The hot chamber of a vacuum drying oven is wrapped in wool, open at the rear. An insulating panel closes that end. Datum: the chamber's middle, level with the support beam's top; x to the right seen from the front, z up.

- The wool's end has an opening 470 x 400 mm, centred at z 236.5, with 25 mm of wool round it. The beam runs 28 mm further back.
- Three 20 mm pipe stubs at (-180, 381.5), (-180, 91.5) and (-120, 381.5) end 41 mm behind the wool. Fittings screw into them afterwards.
- A 6 mm lead sleeve passes at (-188, 57).
- Two chamber feet at x ±130, 40 mm wide and 5 mm high, reach 8 mm behind the wool and move 2 mm when hot.
- The chamber's earth lead, about 3 mm thick, passes above the left foot, at about (-112, 11).
- A thermostat bulb, 70 x 6 mm, is clamped to the wall at (0, 69.5), and must be reachable with the panel in place. Its 1.5 mm capillary leaves to the rear at (-60, 49.5). A plug of 25 mm wool, slit for the capillary, then shuts the way to the bulb.
- It enters through an opening 522 x 452 mm, corners R51.
- Wall up to 350 °C. 1,200 a year.

This panel must stand on its own and face 350 °C, so it is ceramic fibre board, milled to shape, rather than loose wool.

It measures 510 x 448 mm. That laps the wool by 20 mm at each side and 11.5 mm at the top, and still passes the entry with 6 mm to spare at each side and 2 mm above and below. The corners are rounded to R45, since square ones would catch in the entry's R51 corners.

The stubs set the thickness. They end 41 mm behind the wool, so a 40 mm board leaves them 1 mm proud and their threads free. Holes of 22 mm slip over the stubs, which keep the board from tipping off the beam. A 14 mm hole passes the lead sleeve.

Two notches in the lower edge, 56 wide and 20 high, give each foot 8 mm at either side to move. The left one also passes the earth lead, above the foot. A window of 130 x 70 mm leaves 30 mm beyond each end of the bulb for fingers and tools. The wool plug must go back into it before the oven is heated, since the open window bares the hot wall.

The part in CadQuery (millimetres):

```python
"""Rear blanket."""

import cadquery as cq

FOOT_H = 23
BASE_T = 1.5
FLOOR_Z = FOOT_H + BASE_T
MID_X, MID_Z = 437, 276  # axis of chamber, door and window
ROOM_H = 345
WALL = 2.5
OUT_H = ROOM_H + 2 * WALL
EAR_PITCH = 260
LEG_W = 40
BEAM_H = 15
BEAM_TOP = FLOOR_Z + BEAM_H
STUB_D = 20
PUMP_PORT, VENT_PORT, PROBE_PORT = (257, 421), (257, 131), (317, 421)  # x, z
PORTS = (PUMP_PORT, VENT_PORT)
STUBS = (*PORTS, PROBE_PORT)
BULB_Z = 109
LEAD_Z = MID_Z - OUT_H / 2
LEAD_CLIP_D = 6
LEAD_CLIP_T = 1.6
LEAD_CLIP_X = 249
LEAD_CLIP_Z = LEAD_Z - LEAD_CLIP_T - LEAD_CLIP_D / 2
LEG_BAY_W = LEG_W + 16
LEG_BAY_H = 20
BAY_R = 8
REAR_BLANKET_W, REAR_BLANKET_H, REAR_BLANKET_T, REAR_BLANKET_R = 510, 448, 40, 45
REAR_BLANKET_HOLES = {d: [(x - MID_X, z - BEAM_TOP) for x, z in places] for d, places in ((STUB_D + 2, STUBS), (14, [(LEAD_CLIP_X, LEAD_CLIP_Z)]))}
BULB_BAY_W, BULB_BAY_H = 130, 70  # the limit bulb is changed through this window, with the vacuum lines left shut

board = (
    cq.Workplane("XY")
    .box(REAR_BLANKET_W, REAR_BLANKET_H, REAR_BLANKET_T, centered=(True, False, False))
    .edges("|Z")
    .fillet(REAR_BLANKET_R)
)
for d, places in REAR_BLANKET_HOLES.items():
    board = board.cut(cq.Workplane("XY").pushPoints(places).circle(d / 2).extrude(REAR_BLANKET_T))

leg_bays = (
    cq.Workplane("XY")
    .rarray(EAR_PITCH, 1, 2, 1)
    .rect(LEG_BAY_W, 2 * LEG_BAY_H)
    .extrude(REAR_BLANKET_T)
    .edges("|Z")
    .fillet(BAY_R)
)
bulb_bay = (
    cq.Workplane("XY")
    .center(0, BULB_Z - BEAM_TOP)
    .rect(BULB_BAY_W, BULB_BAY_H)
    .extrude(REAR_BLANKET_T)
    .edges("|Z")
    .fillet(BAY_R)
)

result = board.cut(leg_bays).cut(bulb_bay)
```
